Please design the toothed member that turns the lift arm of a car-window regulator. Datum: the pivot axis, with z = 0 on the fixed face it slides on.

- It turns on a 15.75 mm journal.
- A 7-tooth pinion drives it from 105 mm away: module 1.75, 25° pressure angle, profile shift +0.5, tip radius 8.4, root radius 4.7. The ratio is 111:7.
- It swings 40.35° each side of mid travel and must itself stop the pinion there.
- A fixed lip crosses the rim at 93.5 mm radius, at z = 3.5.
- The arm lies above. A stud 55 mm from the pivot, towards the pinion, joins the two. The arm's underside is at z = 5.3 within 13 mm of the stud and at 3.3 round the pivot, where it must not touch. The stud's tail is 5.8 mm; its formed end, 9 mm across and 1.5 high, must stay above z = 0.

Tooth load is 610 N holding and 1,200 N at the stops. It works greased, in a damp door. 20,000 a year.

The lip leaves 3.5 mm, so 3 mm sheet fits under it with 0.5 mm to spare. I choose C45, blanked with its teeth in a progressive die. The toothed rim is then induction hardened to 50 HRC against the 1,200 N tooth load, and the part is zinc plated. Plating charges steel this hard with hydrogen, which can crack the teeth later under load, so the part is baked at 200 °C for 20 hours, starting within 4 hours of plating.

Only 80.7° of the 111-tooth wheel is used, so 25 teeth are enough. The fan spans 93.5°, which leaves a plain land at each end for the pinion to run against. Tips are at 100 mm and roots at 96.25, clearing the pinion by 0.3 and 0.35 mm.

Round the stud the sheet is embossed 2.3 mm. Its 23 mm flat top meets the arm at z = 5.3, while the rest stays 0.3 mm clear. The hollow underneath takes the stud's 1.5 mm end with 0.8 mm left above the sliding face.

The 16 mm pivot bore keeps nearly 11 mm of metal round it. Two further 13.5 mm holes lie well away from the edges.

CAD program (FreeCAD, mm):

```python
"""Sector. Here z = 0 lies BOSS_H (1 mm) below the face it slides on, so every height is 1 mm more than in the brief."""

import FreeCAD as App
import Part
from FreeCAD import Vector
from math import acos, cos, degrees, pi, radians, sin, tan

MODULE, PRESSURE_ANGLE, BACKLASH = 1.75, 25, 0.1
WHEEL_TEETH, WHEEL_SHIFT, SECTOR_TEETH = 111, 0.5, 25
SECTOR_TIP_R = 100
SECTOR_ROOT_R = 96.25
BOSS_H = 1
SHEET_T = 3
SEAT_RELIEF = 0.3  # the arm is riveted down on the emboss alone, and stands clear of the sector's face
SECTOR_Z = BOSS_H
SECTOR_TOP = SECTOR_Z + SHEET_T
SECTOR_SPAN, SECTOR_APEX, SECTOR_HUB_R = 93.5, 32, 18.5
SECTOR_HOLE_D, SECTOR_HOLE_AT, SECTOR_HOLE_ANGLE = 13.5, 72, 34.5
TAIL_RISE = 2
EMBOSS_D, EMBOSS_H = 23, TAIL_RISE + SEAT_RELIEF
PIVOT_BORE, STUD_HOLE_D = 16, 6
SPRING_STUD_AT = 55


def polar(radius, angle):
    return radius * cos(radians(angle)), radius * sin(radians(angle))


SPRING_STUD = (-SPRING_STUD_AT, 0)
SECTOR_HOLES = [polar(SECTOR_HOLE_AT, 180 + side * SECTOR_HOLE_ANGLE) for side in (-1, 1)]


def rounded(corners):
    """A closed outline from corners (x, y, radius)."""
    points = [Vector(x, y, SECTOR_Z) for x, y, _ in corners]
    arcs = []
    for i, (_, _, radius) in enumerate(corners):
        point = points[i]
        back = (points[i - 1] - point).normalize()
        ahead = (points[(i + 1) % len(points)] - point).normalize()
        half = back.getAngle(ahead) / 2
        start = point + back * (radius / tan(half))
        middle = point + (back + ahead).normalize() * (radius / sin(half) - radius)
        end = point + ahead * (radius / tan(half))
        arcs.append((start, middle, end))
    edges = []
    for i, (start, middle, end) in enumerate(arcs):
        edges.append(Part.Arc(start, middle, end).toShape())
        edges.append(Part.LineSegment(end, arcs[(i + 1) % len(arcs)][0]).toShape())
    return Part.Wire(edges)


def half_tooth(radius, teeth, shift=0):
    """Half the angle that an involute tooth takes up at a radius."""
    alpha = radians(PRESSURE_ANGLE)
    here = acos(min(1, MODULE * teeth / 2 * cos(alpha) / radius))
    thick = MODULE * (pi / 2 + 2 * shift * tan(alpha)) - BACKLASH / 2
    return degrees(thick / (MODULE * teeth) + tan(alpha) - alpha - tan(here) + here)


def sector_corners():
    tip_r, root_r, pitch = SECTOR_TIP_R, SECTOR_ROOT_R, 360 / WHEEL_TEETH
    corners = [(SECTOR_APEX, 0, SECTOR_HUB_R), (*polar(tip_r, 180 - SECTOR_SPAN / 2), 1.5)]
    for k in range(SECTOR_TEETH + 1):
        gap = 180 + (k - SECTOR_TEETH / 2) * pitch
        for side, r, rounding in (-1, tip_r, 0.3), (-1, root_r, 0.6), (1, root_r, 0.6), (1, tip_r, 0.3):
            angle = gap + side * (pitch / 2 - half_tooth(r, WHEEL_TEETH, WHEEL_SHIFT))
            corners.append((*polar(r, angle), rounding))
    return corners + [(*polar(tip_r, 180 + SECTOR_SPAN / 2), 1.5)]


emboss = Part.makeCone(EMBOSS_D / 2 + EMBOSS_H, EMBOSS_D / 2, EMBOSS_H)
holes = [
    Part.makeCylinder(diameter / 2, SECTOR_TOP + EMBOSS_H + 1, Vector(x, y, 0))
    for diameter, (x, y) in [
        (PIVOT_BORE, (0, 0)),
        (STUD_HOLE_D, SPRING_STUD),
        *((SECTOR_HOLE_D, at) for at in SECTOR_HOLES),
    ]
]

result = Part.Face(rounded(sector_corners())).extrude(Vector(0, 0, SHEET_T))
result = result.fuse(emboss.translated(Vector(-SPRING_STUD_AT, 0, SECTOR_TOP)))
result = result.cut(emboss.translated(Vector(-SPRING_STUD_AT, 0, SECTOR_Z)))
result = result.cut(holes)
Part.show(result)
```
